Weather cover over a drone's hub electronics. Datum: aircraft centre on the floor, x aft, z up, mm.
- Rim at z 545, on a lower shell with corners at (−235,±121), (−211,±155), (−211,±165), (−254,±165), (−342,±229), (−411,±209), (−408,±139), (−478,±52).
- The shell's posts stand behind the wall at (−421,±123), (−444,±95) and (−288,±190), for 2.2 mm tapping screws at z 552.
- Rails, 30 wide at y ±145, leave aft. Their outer faces take M2.5 screws at x −238, z 561 and 585.
- Three arm sockets, 45 wide, leave: one straight ahead, two from (−368,±155) outward, 10° forward.
- Rails and sockets top out at z 593 and carry 3 mm foam tape to be squeezed to 2.
- Electronics reach z 646 over x −313 to −257, y ±28.
- Two 12.7 mm membrane vents are stuck inside.
- It lifts straight off. Sun, rain, pesticide; 2,000 yearly.

The cover carries no load, but it stands in the sun for years, so I mould it in ASA with a 2.4 mm wall.

It has to come off upward past five members. Each opening therefore runs down to the rim as a notch, 2 mm clear of the socket or rail, which squeezes the 3 mm tape. The notches, like the walls with their 1° of draft, release along the same direction as the mould.

The roof rises to about z 668 in the middle, which clears the electronics, and its flanks fall away into two low wings, so rain runs off. A panel sunk 0.6 mm breaks up the hood and roof.

Next to the rails a gap would let the side screws bend the wall. A slim pad behind each pair fills it to within 0.4 mm of the rail. The holes for screws and vents lie across the mould's direction, so they are drilled in a jig, which saves slides.

The part in CadQuery (millimetres):

```python
"""Cover."""

from math import radians, tan
import cadquery as cq

DRAFT, BORE_DRAFT = 1, 0.6
SLOPE = tan(radians(DRAFT))
ARM_Z, MOTOR_CIRCLE, SWEEP = 573, 980, 10
REACH = {"Centre": 466, "Front": 600}  # from the fold's split to the motor's axis
ARMS = {  # kind, bearing of the motor, heading of the arm
    "nose": ("Centre", 180, 180),
    "front left": ("Front", 240, 270 - SWEEP),
    "front right": ("Front", 120, 90 + SWEEP),
}
RAIL_Y = 145
RAIL_W = 30
RAIL_H = 40
RAIL_OUT = RAIL_Y + RAIL_W / 2
RAIL_LOW = ARM_Z - RAIL_H / 2
TAPE_GAP = 2
SOCKET_W = 45
SOCKET_L = 70
ROOT_SEAT = 34
SEAM_Z, BAND_TOP, SHELL_WALL = 545, 605, 2.4
COVER = [(-235, 121), (-211, 155), (-211, 165), (-254, 165), (-342, 229), (-411, 209), (-408, 139), (-478, 52)]
ROOF = [(-478, BAND_TOP), (-463, 629), (-381, 662), (-236, 668)]  # x, z along the middle
FLANKS = [  # x, rise toward the middle in degrees, shoulder (y, z), hollow under it (y, z), height of the wing's tip
    (-490, 20, (22, 628), (36, 605), 602), (-463, 22, (47, 630), (66, 605), 602), (-420, 24, (83, 633), (110, 605), 602), (-372, 25, (113, 639), (141, 613), 603),
    (-320, 24, (129, 643), (150, 616), 603), (-260, 26, (133, 648), (159, 612), 590), (-205, 27, (133, 650), (163, 611), 570)]
RIM_SCREWS = [(6, 20), (6, 57), (3, 42)]  # edge of the plan, distance along it
RIM_SCREW_Z, SIDE_SCREW_X, SIDE_SCREW_ZS, BREATHER = 552, -238, (561, 585), (6, 56, 579)


def both_sides(half):
    return [*half, *((x, -y) for x, y in reversed(half))]


def raised(plane, distance):
    return cq.Plane(plane.origin + plane.zDir * distance, plane.xDir, plane.zDir)


def outline(points, plane, r=0, inset=0):
    wire = cq.Workplane(plane).polyline(points).close().val()
    if r:
        wire = wire.fillet2D(r, wire.Vertices())
    if inset:
        wire = wire.offset2D(-inset, "intersection")[0]
    return wire


def level(z):
    return cq.Plane((0, 0, z), (1, 0, 0), (0, 0, 1))


def turned(angle):
    return cq.Location((0, 0, 0), (0, 0, 1), angle)


def arm_place(name):
    _, bearing, heading = ARMS[name]
    return turned(bearing) * cq.Location((MOTOR_CIRCLE, 0, ARM_Z)) * turned(heading - bearing)


def socket_place(name):
    """The inner end of an arm's socket."""
    return arm_place(name) * cq.Location((-REACH[ARMS[name][0]] - ROOT_SEAT - SOCKET_L, 0, 0))


def rim_place(edge, along, z):
    """A point on the cover's side wall, z pointing out of it."""
    a, b = cq.Vector(*COVER[edge], 0), cq.Vector(*COVER[edge + 1], 0)
    way = (b - a).normalized()
    out = cq.Vector(way.y, -way.x, 0)
    return cq.Plane(a + way * along - out * ((z - SEAM_Z) * SLOPE) + cq.Vector(0, 0, z), way, out)


RIM_PLACES = [rim_place(edge, along, RIM_SCREW_Z) for edge, along in RIM_SCREWS]
SIDE_PLACES = [rim_place(2, COVER[2][0] - SIDE_SCREW_X, z) for z in SIDE_SCREW_ZS]
BREATHERS = [rim_place(*BREATHER)]
COVER_HOLES = [(place, d) for places, d in ((RIM_PLACES, 2.5), (SIDE_PLACES, 2.9), (BREATHERS, 7)) for place in places]


def cover_body(inset):
    """A hump with a faceted roof, whose flanks flow out into two low wings; with an inset, the room inside."""
    sections = []
    for x, rise, shoulder, hollow, tip in FLANKS:
        shoulder, hollow, tip = ((y - 0.55 * inset, z - inset) for y, z in (shoulder, hollow, (240, tip)))
        peak = (0, shoulder[1] + shoulder[0] * tan(radians(rise)) + 0.15 * inset)
        far_shoulder, far_hollow = (-shoulder[0], shoulder[1]), (-hollow[0], hollow[1])
        sections.append(
            cq.Workplane("YZ", origin=(x + 0.6 * inset, 0, 0))
            .moveTo(*peak)
            .lineTo(*shoulder)
            .bezier([hollow, hollow, hollow, tip], includeCurrent=True)
            .lineTo(tip[0], SEAM_Z - 5)
            .lineTo(-tip[0], SEAM_Z - 5)
            .lineTo(-tip[0], tip[1])
            .bezier([far_hollow, far_hollow, far_hollow, far_shoulder], includeCurrent=True)
            .close()
            .val()
        )
    roof = [cq.Plane((a[0], 0, a[1]), (b[0] - a[0], 0, b[1] - a[1]), (a[1] - b[1], 0, b[0] - a[0])) for a, b in zip(ROOF, ROOF[1:])]
    body = cq.Workplane(obj=cq.Solid.makeLoft(sections))
    for plane in roof:
        body = body.cut(cq.Workplane(raised(plane, -inset)).rect(1000, 1000).extrude(300))
    plan = outline(both_sides(COVER), level(SEAM_Z), 4, inset)
    body = body.intersect(cq.Workplane(level(SEAM_Z)).newObject([plan]).toPending().extrude(130, taper=DRAFT))
    if not inset:  # sunk panel on the hood and roof
        for plane, half in zip(roof[1:], ([(20, 24), (100, 44)], [(-12, 39), (160, 76)])):
            floor = outline(both_sides(half), raised(plane, -0.6), 5)
            mouth = outline(both_sides(half), raised(plane, 0.4), 5, -tan(radians(60)))
            body = body.cut(cq.Workplane(obj=cq.Solid.makeLoft([floor, mouth], True)))
    return body


outer, room, top = cover_body(0), cover_body(SHELL_WALL), RAIL_H / 2 + TAPE_GAP
cover = outer.cut(room)
for name in ("nose", "front left", "front right"):
    notch = [(s * (SOCKET_W / 2 + TAPE_GAP + k), z) for s, k, z in ((1, 0.3, -30), (1, -0.2, top), (-1, -0.2, top), (-1, 0.3, -30))]
    tool = cq.Workplane("YZ", origin=(40, 0, 0)).polyline(notch).close().extrude(50)
    cover = cover.cut(cq.Workplane(obj=tool.val().moved(socket_place(name))))
for side in (1, -1):
    notch = [(side * RAIL_Y + s * (RAIL_W / 2 + TAPE_GAP + k), ARM_Z + z) for s, k, z in ((1, 0.2, -30), (1, -0.4, top), (-1, -0.4, top), (-1, 0.2, -30))]
    cover = cover.cut(cq.Workplane("YZ", origin=(COVER[0][0] - 5, 0, 0)).polyline(notch).close().extrude(40))
    spread = 2 * 90 * tan(radians(BORE_DRAFT))
    pad = (
        cq.Workplane("XY", origin=(SIDE_SCREW_X, side * (RAIL_OUT + 1.65), RAIL_LOW + 2))
        .rect(5, 2.5)
        .workplane(offset=90)
        .rect(5 + spread, 2.5 + spread)
        .loft(ruled=True)
    )
    cover = cover.union(pad)  # bears on the rail under the side screws
cover = cover.intersect(outer)
for place, d in COVER_HOLES:
    drill = cq.Workplane(raised(place, 0.2)).circle(d / 2).extrude(-5)
    cover = cover.cut(drill).cut(drill.mirror("XZ"))

result = cover
```
